The open rear of a servo motor needs a closure that can also carry an add-on encoder. Z = 0 is the joint, Z outward. The shield behind it is 140.7 square with R15.4 corners, has a 133.6 bore for centring, 4.5 deep, and M4 threads at (63.5, -36) and each 90° on. Inside a metal rim 1.4 wide its face lies 1.2 lower, for a 1.5 gasket that is stuck on the cover and seals the joint and the screws. Connectors inside reach Z 2.3. The encoder needs a 50 H7 pilot, three M3 threads at radius 33 and a face at Z 21, where a blank on a 54 x 1.5 O-ring closes it until then. Its coupling joins a 6 mm shaft that ends at Z 2, and a key must reach the coupling's rear screw at Z 13.5 from below. IP64 with coolant spray; 5,000 a year.

Most of the area only has to clear connectors, and the encoder alone needs depth. So the cover is a shallow dish, 7 high with a 3 mm roof, and a round boss 78 across rises from it to Z 21. It is thin-walled and made in thousands, hence a pressure die casting in A380.

The encoder must run true to the shaft. Four tabs, 4 long, are turned to 133.53 and centre the cover in the shield, and the 50 mm pilot is bored true to them. Tabs need less metal than a full spigot.

The face has a groove 1.2 deep, which squeezes the O-ring by 20%. Below, a flat pad at Z 13.5 holds an M6 hole: wide enough for a key, and closed by an ordinary screw on a sealing ring. Outside the boss, the pad's two sides widen toward the joint by 1° each, to leave the outer die half. Inside, the core leaves toward the joint, and sides that leaned the same way would lock the casting on it by 0.2 a side. So there they narrow toward the joint, from 13 across at Z 17 to 12.5 at Z 4.

CAD program (build123d, mm):

```python
"""Rear cover."""

import math
from functools import cache
from build123d import *

SIDE, BODY_R = 142, 16
SHIELD_X = 210
COVER_X = 256
REAR_X = 263
STOCK = 0.5
WALL = 3
DRAFT_OUT, DRAFT_IN = 1.5, 3
PITCH = {2.5: 0.45, 3: 0.5, 4: 0.7, 5: 0.8, 6: 1, 8: 1.25}
CLEARANCE = {2.5: 2.9, 3: 3.4, 4: 4.5, 5: 5.5}
LEAD_IN = 0.5
REGISTER_PLAY = 0.07
SHIELD_TAPER = 0.8  # the die's draft on the rear shield's sides
ROOM_SIDE = 132.4
ROOM_R = 11.5
COVER_SCREW_AT, COVER_PILOT_D, COVER_PILOT_H, COVER_TAB_W = (63.5, -36), 133.6, 4, 12
SMALL_RING_DEPTH = 1.2
ENCODER_X, ENCODER_BOSS_D, ENCODER_PILOT, ENCODER_SCREW_R = 277, 78, 50, 33  # 58 mm synchro flange, with room for a coupling 22 long
PORT_X, PORT_R, PORT_PAD, PORT_SEAT_D = 269.5, 39.5, (13, 7), 11  # a key's way to the coupling's rear screw, from below
PORT_SCREW = (6, 8)
BLANK_GROOVE_D = 57.5
BLANK_GROOVE_W = 2
SHIELD_L = COVER_X - SHIELD_X
COVER_H, ENCODER_H = REAR_X - COVER_X, ENCODER_X - COVER_X
SHIELD_END_SIDE = SIDE - 2 * SHIELD_L * math.tan(math.radians(SHIELD_TAPER))
SHIELD_END_R = BODY_R - (SIDE - SHIELD_END_SIDE) / 2
UP, DOWN = (Align.CENTER, Align.CENTER, Align.MIN), (Align.CENTER, Align.CENTER, Align.MAX)


def tan(degrees):
    return math.tan(math.radians(degrees))


def polar(r, degrees):
    return r * math.cos(math.radians(degrees)), r * math.sin(math.radians(degrees))


def circle_of(r, count, start=0):
    return [polar(r, start + 360 * k / count) for k in range(count)]


COVER_SCREWS = circle_of(math.hypot(*COVER_SCREW_AT), 4, math.degrees(math.atan2(COVER_SCREW_AT[1], COVER_SCREW_AT[0])))
BLANK_SCREWS = circle_of(ENCODER_SCREW_R, 3, 90)
BLANK_TAP = (3, 5.5)


def outline(points, plane=Plane.XY):
    """A polygon; a third number rounds that corner."""
    with BuildSketch(plane) as sketch:
        Polygon(*[p[:2] for p in points], align=None)
        for p in points:
            if len(p) > 2:
                fillet(sketch.vertices().sort_by_distance((*p[:2], 0))[0], p[2])
    return sketch.sketch


def turned(points, mode=Mode.ADD):
    """A section (radius, z), revolved about Z."""
    revolve(outline(points, Plane.XZ), Axis.Z, mode=mode)


def ring(bore, outside, length):
    with BuildPart() as part:
        Cylinder(outside / 2, length, align=UP)
        Hole(bore / 2)
    return part.part


def rounded(size, radius, z, at=(0, 0)):
    with BuildSketch(Plane.XY.offset(z)) as sketch:
        with Locations(at):
            RectangleRounded(*size, radius)
    return sketch.sketch


def bosses(places, d, foot, top, draft=DRAFT_OUT, mode=Mode.ADD):
    """Cones that are d across at top and widen toward foot: bosses, or the holes that core pins leave."""
    wide = d / 2 + abs(top - foot) * tan(draft)
    with Locations(*[(x, y, min(foot, top)) for x, y in places]):
        Cone(*((wide, d / 2) if top > foot else (d / 2, wide)), abs(top - foot), align=UP, mode=mode)


def rib(start, end, thick, foot, top, draft=2):
    """A drafted wall along X, of the given thickness at its top."""
    wide = thick / 2 + abs(top - foot) * tan(draft)
    with BuildPart() as part:
        extrude(outline([(-thick / 2, top), (thick / 2, top), (wide, foot), (-wide, foot)], Plane.YZ.offset(start)), end - start, dir=(1, 0, 0))
    return part.part


def blind(d, depth):
    Cylinder(d / 2, depth, align=DOWN, mode=Mode.SUBTRACT)


def tapped(d, depth):
    """A blind thread, and its core hole 1.6 pitches deeper."""
    blind(d, depth)
    blind(d - PITCH[d], core_depth(d, depth))


def core_depth(d, depth):
    return round(depth + 1.6 * PITCH[d], 1)


def level(part, z):
    """The largest flat face at that height."""
    return part.faces().filter_by(Plane.XY).filter_by(lambda face: abs(face.center().Z - z) < 0.01).sort_by(SortBy.AREA)[-1]


OVER = SIDE * 0.71  # a radius beyond the corners


@cache
def cover_casting():
    """The rear cover as it leaves the die."""
    under, r = COVER_H - WALL, ENCODER_BOSS_D / 2
    with BuildPart() as part:
        extrude(rounded((SHIELD_END_SIDE, SHIELD_END_SIDE), SHIELD_END_R, -STOCK), COVER_H + STOCK, taper=DRAFT_OUT)
        fillet(part.faces().sort_by(Axis.Z)[-1].edges(), 1.5)
        extrude(rounded((ROOM_SIDE, ROOM_SIDE), ROOM_R, -STOCK), under + STOCK, taper=5, mode=Mode.SUBTRACT)
        fillet(level(part, under).edges(), 1)
        turned([(0, under), (r + 3, under), (r + 3, COVER_H), (r + 0.4, COVER_H, 1.5), (r, ENCODER_H + STOCK), (0, ENCODER_H + STOCK)])
        # the port's pad outside the boss widens toward the joint; the boss' room cuts off the rest
        loft([rounded((PORT_PAD[0] + 2 * lean, PORT_PAD[1] + lean), 1.5, z, (0, PORT_PAD[1] / 2 - PORT_R - 0.3 - 1.5 * lean))
              for z, lean in ((under, (ENCODER_H - under) * tan(1)), (ENCODER_H + STOCK, 0))])
        turned([(0, under), (r - 2.6, under), (r - 3.1, ENCODER_H - 4, 1), (ENCODER_PILOT / 2 - STOCK, ENCODER_H - 4), (ENCODER_PILOT / 2 - STOCK - 0.3, ENCODER_H + STOCK),
                (0, ENCODER_H + STOCK)], Mode.SUBTRACT)
        bosses(BLANK_SCREWS, 8, ENCODER_H - 3, under + 0.5, DRAFT_OUT)
        # inside, the pad narrows toward the joint, where the core leaves; it ends within the boss' wall
        loft([rounded((PORT_PAD[0] - 2 * lean, PORT_PAD[1] - 2 - lean), 1.5, z, (0, PORT_PAD[1] / 2 - PORT_R + 0.7 - lean / 2))
              for z, lean in ((under, (ENCODER_H - 4 - under) * tan(1)), (ENCODER_H - 3, -tan(1)))])
        bosses(COVER_SCREWS, 9, under + 1, -STOCK, DRAFT_IN)
        bosses(COVER_SCREWS, CLEARANCE[4], -STOCK, COVER_H, DRAFT_IN, Mode.SUBTRACT)
        with BuildPart(mode=Mode.PRIVATE) as tab:  # four of them centre the cover in the shield
            pilot = COVER_PILOT_D / 2
            turned([(pilot - 3.5, under + 1), (pilot - 3, -COVER_PILOT_H), (pilot + STOCK, -COVER_PILOT_H), (pilot + STOCK + 0.3, under + 1)])
            add(rib(pilot - 8, pilot + 2, COVER_TAB_W, under + 1, -COVER_PILOT_H, DRAFT_IN), mode=Mode.INTERSECT)
        with PolarLocations(0, 4):
            add(tab.part)
    return part.part


COVER_PILOT = [((COVER_PILOT_D - REGISTER_PLAY) / 2 - LEAD_IN, -COVER_PILOT_H), ((COVER_PILOT_D - REGISTER_PLAY) / 2, LEAD_IN - COVER_PILOT_H), ((COVER_PILOT_D - REGISTER_PLAY) / 2, 0)]
PORT_FACE = Plane((0, -PORT_R, PORT_X - COVER_X), x_dir=(1, 0, 0), z_dir=(0, -1, 0))
ENCODER_BORE = [(ENCODER_PILOT / 2 + LEAD_IN, ENCODER_H), (ENCODER_PILOT / 2, ENCODER_H - LEAD_IN), (ENCODER_PILOT / 2, ENCODER_H - 5)]

with BuildPart() as part:
    add(cover_casting())
    turned([*COVER_PILOT, (OVER, 0), (OVER, -5), (COVER_PILOT[0][0], -5)], Mode.SUBTRACT)
    turned([(0, ENCODER_H + 1), (OVER, ENCODER_H + 1), (OVER, ENCODER_H), *ENCODER_BORE, (0, ENCODER_BORE[-1][1])], Mode.SUBTRACT)
    with Locations(*[(x, y, ENCODER_H) for x, y in BLANK_SCREWS]):
        tapped(*BLANK_TAP)
    with Locations((0, 0, ENCODER_H - SMALL_RING_DEPTH)):
        add(ring(BLANK_GROOVE_D - 2 * BLANK_GROOVE_W, BLANK_GROOVE_D, SMALL_RING_DEPTH), mode=Mode.SUBTRACT)
    with Locations(PORT_FACE):
        Cylinder(PORT_SEAT_D / 2, 2, align=UP, mode=Mode.SUBTRACT)
        blind(PORT_SCREW[0], PORT_PAD[1] + 1)

result = part.part
```
